A harvester head's computer, 2.5 kg in its case, needs a support above the frame. Two upright steel plates, each 10 mm thick and 110 mm apart inside, run lengthwise below it; counted from the computer's middle, their level top edges reach from 101 mm behind to 105 mm ahead. The case stands on four rubber mounts of 20 mm diameter with M6 studs 8 mm long, at 40 mm fore and aft and 141 mm to each side of that middle. Reckon on knocks of 20 g, rain and mud, and 120 a year.

The mounts lie well outside the two frame plates, so the support is a flat shelf across both top edges, overhanging 90 mm each side. It is laser cut from S235, which welds straight to the frame, and painted.

At 110 x 310 mm it leaves at least 14 mm from each stud's centre to the edge, so a 20 mm mount sits fully on metal. The thickness is 8 mm, the length of the studs. Tapped holes let the mounts be screwed in from above, with no nuts below.

A 60 x 70 mm window in the middle leaves the weakest section, 50 mm wide. At 20 g each overhang carries 245 N, 81 mm from the middle of its frame plate. That gives 19,900 Nmm / 533 mm³ = 37 MPa, far below yield.

The part in CadQuery (millimetres):

```python
"""Computer shelf."""

import cadquery as cq

SHELF_T = 8
CASE = (120, 264, 44)
CASE_EAR = 18
MOUNTS = [(x, y) for x in (-40, 40) for y in (-141, 141)]

window = cq.Workplane("XY").rect(60, 70).extrude(SHELF_T).edges("|Z").fillet(12)

piece = (
    cq.Workplane("XY")
    .rect(CASE[0] - 10, CASE[1] + 2 * CASE_EAR + 10)
    .extrude(SHELF_T)
    .edges("|Z")
    .fillet(12)
    .cut(window)
    .faces(">Z")
    .workplane(origin=(0, 0, SHELF_T))
    .pushPoints(MOUNTS)
    .hole(6)
)

result = piece
```
